A rubber track on a 240 g rover sags between its end wheels, 85 mm apart. Design the free-running wheel that carries it halfway.

Datum: the axle at the track's mid-width, outboard positive. The track is 14.6 mm wide and its inner face runs 17.5 mm from the axle. Its lugs are 3.5 mm high, 4.8 mm long at the base and 9.44 mm apart. They stand in two rows, 1 to 5.6 mm either side of the middle, half a pitch out of step. The end wheels have 12 teeth a row.

The axle is a fixed steel sleeve 4 mm across, between a washer at −6.5 mm and a bolt head at +1.5 mm. The head is 5.5 mm across and 3 mm high.

With a stone underneath, the wheel takes 50 N. It turns at up to 150 rpm in dry grit. Twenty a year.

Two staggered rows of 12 teeth match the end wheels, so the lugs drop in without fighting. A 1.4 mm flange between the rows runs in the 2 mm gap between the lugs, with 0.3 mm each side, and keeps the track from wandering off. The rim behind the teeth is 13.2 mm in radius; the lug tips come to 14 mm and never touch it.

I print it in PLA, dish up. A printed bore would run rough, so it is drilled to 4.2 mm for the 4 mm sleeve. The hub is 7.6 mm long, which leaves 0.4 mm end play. At 50 N the bore sees 50 / (4 × 7.2) = 1.7 MPa, light enough to run dry at this speed.

The deep dish makes room for the bolt head, which ends 1.9 mm below the wheel's face and so does not catch on stones.

The model, in CadQuery:

```python
"""Middle wheel."""

import cadquery as cq

LEAD_IN = 0.4
WHEEL_R = 17.5
TRACK_W = 14.6
WHEEL_TEETH = 12
TOOTH_ANGLE = 360 / WHEEL_TEETH
ROOT_R, TOOTH_ROOT, TOOTH_TIP = 12.4, 4.6, 3.2
FLANGE_HALF = 0.7  # runs between the track's two rows of lugs
RIM_R = 13.5
TOOTH_CROWN = [(0, -5), (15.5, -5), (WHEEL_R, -3.2), (WHEEL_R, 3.2), (14.6, 4.6), (RIM_R, 5), (0, 5)]
HUB_BORE = 4.2
DISH_RIM_R, DISH_FACE, DISH_MOUTH_R, DISH_FLOOR_R = 13.2, 6.4, 10.7, 8.7
DISH_HUB_SPAN = (-6.3, 1.3)


def turned(points):
    """A half section (r, z), revolved about Z."""
    return cq.Workplane("XZ").polyline(points).close().revolve(360, (0, 0, 0), (0, 1, 0))


def toothed_ring(angle):
    """Two staggered rows of teeth on either side of a guide flange."""
    tooth = [(ROOT_R, -TOOTH_ROOT / 2), (WHEEL_R, -TOOTH_TIP / 2), (WHEEL_R, TOOTH_TIP / 2), (ROOT_R, TOOTH_ROOT / 2)]
    ring = cq.Workplane("XY").circle(WHEEL_R).extrude(FLANGE_HALF, both=True)
    for way, start in ((1, angle), (-1, angle + TOOTH_ANGLE / 2)):
        lug = cq.Workplane("XY").polyline(tooth).close().extrude(way * TRACK_W / 2).val()
        row = cq.Workplane("XY").polarArray(0, start, 360, WHEEL_TEETH).eachpoint(lambda loc: lug.moved(loc))
        ring = ring.union(row)
    return ring.intersect(turned(TOOTH_CROWN))


back, floor = DISH_HUB_SPAN
bore = HUB_BORE / 2
hub = turned([(0, back), (DISH_RIM_R - LEAD_IN, back), (DISH_RIM_R, back + LEAD_IN), (DISH_RIM_R, DISH_FACE), (DISH_MOUTH_R, DISH_FACE), (DISH_FLOOR_R, floor), (0, floor)])
hollow = turned([(0, back), (bore + LEAD_IN, back), (bore, back + LEAD_IN), (bore, floor), (DISH_FLOOR_R, floor), (DISH_MOUTH_R, DISH_FACE), (0, DISH_FACE)])

result = toothed_ring(0).union(hub).cut(hollow)
```
